- Fixed axle for the middle gear of three in a row, in a robot's wrist.
- Housing: blind bore Ø24.968, 36 mm deep. Its mouth is the datum.
- On the axle: two ball bearings 25 × 47 × 12, side by side, starting 3 mm from the datum. Only their inner rings may touch anything fixed.
- The gear has a pitch radius of 45 mm and passes 110 Nm peak from one neighbour to the other, so both tooth forces push the same way: 4.9 kN together, centred 16 mm from the datum.
- A cover lies 32 mm from the datum.
- Runs in oil. 150 a year.

This is a short cantilever. The moment at the housing is 4.9 kN × 16 mm = 78 Nm, which gives 51 MPa in a 25 mm section. Strength is easy; holding the pin straight and firm matters more.

It sits 34 mm deep in the housing. At Ø25.016 it has 0.048 mm of interference, so it needs no screw or circlip. Chilling alone won't get it in: liquid nitrogen takes only about 0.046 mm off the pin. So the iron housing, still bare, is also warmed right through to 120 °C, which opens the bore by about 0.027 mm and leaves 0.025 mm of play to slip the pin home.

A collar Ø30 × 3 does two jobs: it stops the pin at the right depth and spaces the bearings off the housing. It is small enough to touch only their inner rings. Beyond it the second seat is 26 mm long for 24 mm of bearings, and ends 3 mm short of the cover.

I turn it from 42CrMo4 bright bar of the collar's own diameter, so the collar's outside needs no turning down. Both seats are ground in one holding, which keeps them in line.

The model, in build123d:

```python
"""Idler pin, along z from its inner end; the mouth of the housing's bore, the datum, is at z = 34."""

from collections import namedtuple
from build123d import *

LEAD = 1  # lead-in chamfer
PRESS = 0.016  # both seats over their nominal diameter
SHAFT_D = 25
SHAFT_BODY_D = 30
Turned = namedtuple("Turned", "outside inside threads", defaults=((), ()))


def plain(d, z0, z1, lead=LEAD):
    """A diameter from z0 to z1 with both ends chamfered; a negative lead opens a bore."""
    return [(d / 2 - lead, z0), (d / 2, z0 + abs(lead)), (d / 2, z1 - abs(lead)), (d / 2 - lead, z1)]


def turned(shape, *cuts):
    inside = list(shape.inside) or [(0, shape.outside[0][1]), (0, shape.outside[-1][1])]
    with BuildPart() as piece:
        with BuildSketch(Plane.XZ):
            Polygon(*shape.outside, *inside[::-1], align=None)
        revolve(axis=Axis.Z)
        if cuts:
            add(list(cuts), mode=Mode.SUBTRACT)
    return piece.part


def stepped(long, z0, z1, d=SHAFT_D, body_d=SHAFT_BODY_D):
    """The outside of a pin with two ends at press size and a chamfered collar from z0 to z1."""
    ends = plain(d + PRESS, 0, long)
    return [*ends[:2], (ends[1][0], z0), *plain(body_d, z0, z1, LEAD / 2), (ends[1][0], z1), *ends[2:]]


IDLER_PIN_IN = 34
IDLER_PIN = Turned(stepped(IDLER_PIN_IN + 29, IDLER_PIN_IN, IDLER_PIN_IN + 3))

result = turned(IDLER_PIN)
```
